Please design the left bearing block for the shaft that drives a 3D printer's bed belts. Measure from the shaft's axis and from the machine's middle.

The bearing is a 688 (8 x 16 x 5 mm), its middle 49 mm left of the machine's middle. It goes in from the left and must be stopped toward the right. The block stands on a 20 x 20 mm bar parallel to the shaft. The bar's top is 12 mm below the axis, its front face 3 mm ahead and its back face 17 mm behind. A slot runs along the back face; its mouth begins 5.5 mm below the top. The bar's edges are rounded by 1 mm. The top has one M3 thread, 12 mm behind the axis and 49.5 mm left of the middle.

Pulleys turn on both sides, so stay between 42 and 58 mm from the middle. The bed passes 16 mm above the axis. The belts pull forward with up to 190 N in all. Indoor use; 3,000 a year.

One M3 screw should not hold 190 N by friction, so the block hooks over the bar. A 5 mm thick lip reaches 8 mm down the bar's back face and takes the pull. The screw only holds the block down. A relief above the bar's rear edge keeps the corner from lifting the block off its seat.

The lip touches the bar between its rounded edge and the slot, 1 to 5.5 mm below the top. So it bends under 190 N about 5 mm below its root, which lies 1.7 mm above the bar. On a section 9 x 5 mm that is 950 / 37.5 = 25 MPa, easy for 6061-T6.

The block is milled from flat bar, 9 mm thick, which leaves 3 mm or more to each pulley. The seat is bored to 15.99 mm for a light press fit, 7.5 mm deep from the left, with a chamfered mouth. A 1.5 mm shoulder with a 13 mm opening stops the outer ring. The screw's head is sunk in the top, which stays 5 mm below the bed. Between screw hole and bearing seat 2.3 mm of metal remain.

The part in CadQuery (millimetres):

```python
"""Left block, the right one's mirror image. Its origin is on the shaft's axis at the block's right face, 45 mm left of the machine's middle; x points to the front, y up and z to the left."""

import cadquery as cq

CLEAR = {2: 2.4, 3: 3.4, 4: 4.5, 5: 5.5}  # clearance holes
SKIN_T = 1.0
CELL = 20
FOOT_H = 15
BASE_H = 40
BASE_TOP = FOOT_H + BASE_H
DECK_Z = BASE_TOP + SKIN_T
RAIL_Z = DECK_Z + CELL
BAR_Y = 297
SHAFT_Y = 290
SHAFT_Z = 88
BLOCK_T = 9
BLOCK_Y = (279, 312)
BLOCK_TOP = 99
BLOCK_LIP = 8
BLOCK_SEAT = 7.5
BLOCK_SCREW_Y = 302
BEARING_D = 15.99  # bearing 688
BEARING_SINK = 17


def bearing_block_blank():
    """About the shaft: x toward the rear, y up. The lip bears on the bar's back and takes the belts' pull."""
    front, rear, seat, top, hook = BLOCK_Y[0] - SHAFT_Y, BLOCK_Y[1] - SHAFT_Y, RAIL_Z - SHAFT_Z, BLOCK_TOP - SHAFT_Z, BAR_Y + CELL / 2 - SHAFT_Y
    return (
        cq.Workplane("XY")
        .polyline([(front, seat), (hook - 3.4, seat), (hook - 3.4, seat + 1.7), (hook, seat + 1.7), (hook, seat - BLOCK_LIP), (rear, seat - BLOCK_LIP), (rear, top), (front, top)])
        .close()
        .extrude(BLOCK_T)
        .edges("|Z")
        .filter(lambda e: abs(e.Center().y - seat - 1.7) < 0.01)
        .fillet(1.6)  # relief over the bar's edge
        .edges("|Z and (<X or >X)")
        .fillet(1)
    )


def make_right_block():
    return (
        bearing_block_blank()
        .faces(">Z")
        .workplane(origin=(0, 0, BLOCK_T))
        .cboreHole(13, BEARING_D, BLOCK_SEAT)
        .faces(">Z")
        .edges("%CIRCLE")
        .edges(cq.selectors.RadiusNthSelector(-1))
        .chamfer((BEARING_SINK - BEARING_D) / 2)
        .faces(">Y")
        .workplane(origin=(BLOCK_SCREW_Y - SHAFT_Y, BLOCK_TOP - SHAFT_Z, BLOCK_T / 2))
        .cboreHole(CLEAR[3], 6, 3.5)
    )


result = make_right_block().mirror("YZ")
```
